A robot's elbow reducer has to turn the link bolted to it. This hub joins gear cup, bearing and link. Heights are from the link's face, negative toward the gear.

1. Cup: face at −21.7 mm, 32 mm across, bore 16, eight 5.5 mm holes on a 24 circle; its screws come from inside the cup.
2. Bearing inner ring: bore 35, from −20 to −5, eight M4 threads on a 45 circle.
3. Link: bore 28; eight M4 screws pass through it into the bearing's threads. A 4 mm pin 23.5 mm off the axis, between two screws, sets its angle.
4. Above the bearing, anything that turns stays within 62 mm across.
5. Grease must reach the cup from the link's side, through an M6 nipple.
6. Peak torque is 96 N m, reversing.

One per robot, 1,500 robots a year.

The cup's small bolt circle decides the material. At 96 N m each of its screws must pass 96 / (8 × 0.012) = 1,000 N by friction, or 6.7 kN of clamping at a friction of 0.15. That suits class 12.9 M5 screws in steel threads, so I turn the hub from C45.

A 16 mm spigot centres the cup, and a 35 mm seat, 8 long, centres the bearing. The 58 mm flange, 5 thick, is clamped between the bearing's inner ring and the link by the link's own eight screws. They need only 533 N each, on their wider circle. A 28 mm pilot, 4 high, centres the link, and a reamed hole takes the pin, which then only has to set the angle.

The middle is drilled 5 mm right through and tapped M6 at the link's end, so the nipple feeds straight into the cup.

CAD program (build123d, mm):

```python
"""Output hub of the elbow. z points toward the link, whose face lies at z = 43: take 43 off for the brief's heights."""

from collections import namedtuple
from math import cos, radians, sin
from build123d import *

PITCH = {2: 0.4, 2.5: 0.45, 3: 0.5, 4: 0.7, 5: 0.8, 6: 1, 8: 1.25}  # ISO 261
CLEAR = {2: 2.4, 2.5: 2.9, 3: 3.4, 4: 4.5, 5: 5.5, 6: 6.6}  # ISO 273
SUNK_HEAD = 2.24  # ISO 10642, in diameters
FIT = 0.02
LEAD = 0.5  # lead-in chamfer
Gear = namedtuple("Gear", "size od width pcd count screw pitch_d depth boss boss_t bore boss_pcd boss_count boss_screw hub hub_h shaft key")
Ring = namedtuple("Ring", "bore od width pitch_d inner_pcd outer_pcd screw head sink")
GEAR_20 = Gear(20, 70, 7.5, 62, 12, 3, 50.8, 21.3, 32, 4.3, 16, 24, 8, 5, 21, 4.5, 11, 4)
RING_95 = Ring(35, 95, 15, 66, 45, 83, 4, 8, 4.4)
Drive = namedtuple("Drive", "gear ring flange_d neck_d mount_pcd way_d pilot_d tie_r loop_r seal stop_w")
MEDIUM = Drive(GEAR_20, RING_95, 124, 96, 104, 88, 28, 55, 56, 57, 12)
RING_Z = 23
OUTPUT_Z = 43
PILOT_H = 4
DOWEL = 4
FLIP = Rot(180, 0, 0)


def polar(r, angle):
    return r * cos(radians(angle)), r * sin(radians(angle))


def circle_of(pcd, count, start=0, step=None, centre=(0, 0)):
    spots = [polar(pcd / 2, start + k * (step or 360 / count)) for k in range(count)]
    return [(centre[0] + u, centre[1] + v) for u, v in spots]


def outline(points, plane=Plane.XY):
    """A polygon; a point's third number is the radius of that corner."""
    with BuildSketch() as sketch:
        with BuildLine():
            Polyline(*[p[:2] for p in points], close=True)
        make_face()
        for u, v, radius in [p for p in points if len(p) > 2]:
            fillet(sketch.vertices().sort_by_distance((u, v, 0))[0], radius)
    face = sketch.face()
    return plane * (face if face.normal_at().Z > 0 else -face)


def rounded(width, height, radius, centre=(0, 0), plane=Plane.XY):
    with BuildSketch(plane) as sketch:
        with Locations(centre):
            RectangleRounded(width, height, radius)
    return sketch.sketch.face()


def spun(points, at=Location()):
    """A body of revolution from (radius, height) points, closed to its axis."""
    with BuildPart() as body:
        revolve(outline([(0, points[0][1]), *points, (0, points[-1][1])], Plane.XZ), Axis.Z)
    return at * body.part


Turned = namedtuple("Turned", "start outside inside")  # steps are (diameter, z at which the step ends)
CONE = 0  # in place of a diameter: the step tapers from the one before it to the one after


def contour(start, steps, way):
    """(radius, z) along turned steps, with a lead-in on each corner that stands out. way: 1 outside, -1 inside."""
    points, radii = [], [-way * 1e3, *[d / 2 for d, _ in steps], -way * 1e3]
    for k, (d, end) in enumerate(steps):
        for z, neighbour, inward in ((start, radii[k], 1), (end, radii[k + 2], -1)):
            rise = 0 if neighbour == CONE else way * (d / 2 - neighbour)
            lead = 0 if rise < 0.9 or end - start < 1.2 else LEAD if d > 12 and rise > 1.4 else 0.3
            if d != CONE:
                points += [(d / 2 - way * lead, z), (d / 2, z + inward * lead)][::inward] if lead else [(d / 2, z)]
        start = end
    return points


def half_section(piece):
    outside = contour(piece.start, piece.outside, 1)
    inside = contour(piece.start, piece.inside, -1) if piece.inside else [(0, piece.start), (0, outside[-1][1])]
    return outline(outside + inside[::-1], Plane.XZ)


Cut = namedtuple("Cut", "kind at spots d depth island", defaults=[0])
CENTRE = [(0, 0)]


def top(z):
    return Pos(0, 0, z)


def under(z):
    """A frame on a face that looks down; its y is reversed."""
    return Pos(0, 0, z) * FLIP


def cutter(cut):
    r = cut.d / 2
    if cut.kind in ("slot", "groove", "back", "window"):
        (u0, v0), (u1, v1) = cut.spots[:2]
        with BuildPart() as tool:
            with BuildSketch():
                if cut.kind == "groove":
                    SlotArc(Edge.make_three_point_arc(*cut.spots), cut.d)
                elif cut.kind != "window":
                    SlotCenterPoint(((u0 + u1) / 2, (v0 + v1) / 2), (u1, v1), cut.d)
                else:
                    add(rounded(abs(u1 - u0) + cut.d, abs(v1 - v0) + cut.d, r, ((u0 + u1) / 2, (v0 + v1) / 2)))
            extrude(amount=-cut.depth)
        return [cut.at * tool.part]
    profile = [(r, -cut.depth), (r, 0)]
    if cut.kind == "tap":
        core = r - PITCH[cut.d] / 2
        profile = [(core, -cut.depth - 2 * PITCH[cut.d]), (core, -cut.depth), *profile]
    elif cut.kind == "sink":
        hole, head = CLEAR[cut.d] / 2, SUNK_HEAD * r
        profile = [(hole, -cut.depth), (hole, hole - head), (head, 0)]
    elif cut.kind == "seat":
        profile = [(r, -cut.depth), (r, -LEAD), (r + LEAD, 0)]
    tool = spun(profile)
    if cut.island:
        tool -= spun([(cut.island / 2, -cut.depth), (cut.island / 2, 0)])
    return [cut.at * Pos(u, v) * tool for u, v in cut.spots]


def machine(cuts):
    """Cuts features, in their order, from the part that is being built."""
    for cut in cuts:
        add(cutter(cut), mode=Mode.SUBTRACT)


def output_spots(drive):
    return circle_of(drive.ring.inner_pcd, 8, 22.5)


def dowel_spot(drive):
    return [(-drive.ring.inner_pcd / 2 - 1, 0)]


def boss_spots(gear):
    return circle_of(gear.boss_pcd, gear.boss_count)


def turned(steps, cuts=()):
    with BuildPart() as piece:
        revolve(half_section(steps), Axis.Z)
        machine(cuts)
    return piece.part


def output_hub(drive):
    gear, ring = drive.gear, drive.ring
    flange, low, high = RING_Z + ring.width, gear.depth - 3, OUTPUT_Z + PILOT_H
    outside = [(gear.bore - FIT, gear.depth), (gear.boss, flange - 8), (ring.bore - FIT, flange), (ring.inner_pcd + 13, OUTPUT_Z), (drive.pilot_d - FIT, high)]
    return Turned(low, outside, []), [
        Cut("drill", top(OUTPUT_Z), output_spots(drive), CLEAR[ring.screw], OUTPUT_Z - flange),
        Cut("ream", top(OUTPUT_Z), dowel_spot(drive), DOWEL, OUTPUT_Z - flange + 1),
        Cut("tap", top(high), CENTRE, 6, 7.5),  # grease way into the cup
        Cut("drill", top(high), CENTRE, 6 - PITCH[6], high - low),
        Cut("tap", under(gear.depth), boss_spots(gear), gear.boss_screw, 1.8 * gear.boss_screw),
    ]


result = turned(*output_hub(MEDIUM))
```
